Air leaves the robot's dirt hopper through a round port in its lid and enters a hose in the roof above. The joint must hold suction, yet open and close each time the hopper is slid out sideways, several times a week.

The port's flat top has a 28 mm bore and is 40 mm across. The aluminium roof is 2.4 mm above it, with a 32 mm hole in line with the port. On its way out, the port passes under the edge of a steel end plate, 3.1 mm above the port's top. The roof's square-cut end lies directly behind that plate.

The part stays on the hopper. Fine dust will settle on it. 4,000 robots a year, one in each.

This seal is dragged along the roof on every emptying. Rubber or soft foam would grip there and could roll off its seat. Felt slides on the anodised roof, takes up small errors, and goes on working with dust in it. It leaks a little, which matters less here than an easy pull.

A flat ring needs only a steel-rule die. It covers the whole top of the port, 28 to 40 mm across, which gives 6 mm of width for its adhesive and 3 mm against the roof round its hole, once that is chamfered as below.

The thickness is set from both sides. At 3 mm it is squeezed by 0.6 mm under the roof, so it presses all round. It still passes the steel edge, with a nominal 0.1 mm to spare; a much thicker ring would catch and tear.

On the way back in, the felt does meet an edge: the roof's square end lies 0.6 mm lower than the ring's free top, and can catch and peel it. The lower edge of the roof's hole can do the same, on the way in and out, where the felt springs up into the hole and slides on. So the roof's designer is asked for a 1 mm chamfer at 45° on the lower edge of that end, across the port's path, and another round the lower edge of the hole. Each rises 1 mm, so the 0.6 mm of felt meets a slope that leads it in. The ring can't cure this itself: one thin enough to pass the square end, at 2.4 mm, would no longer press on the roof. The model below shows only the ring.

The part in FreeCAD (millimetres):

```python
"""Port seal, on the port's axis. z counts from the floor; the port's top is at 63.1."""

import FreeCAD as App
import Part
from FreeCAD import Vector

THIN = 2.5
HOPPER_TOP = 57.6
HOSE_BORE = 32


def ring(bore, d, z0, z1):
    outer = Part.makeCylinder(d / 2, z1 - z0, Vector(0, 0, z0))
    inner = Part.makeCylinder(bore / 2, z1 - z0, Vector(0, 0, z0))
    return outer.cut(inner)


PORT_LAND = HOPPER_TOP + THIN + 3

seal = ring(HOSE_BORE - 4, HOSE_BORE + 8, PORT_LAND, PORT_LAND + 3)

result = seal
Part.show(result)
```
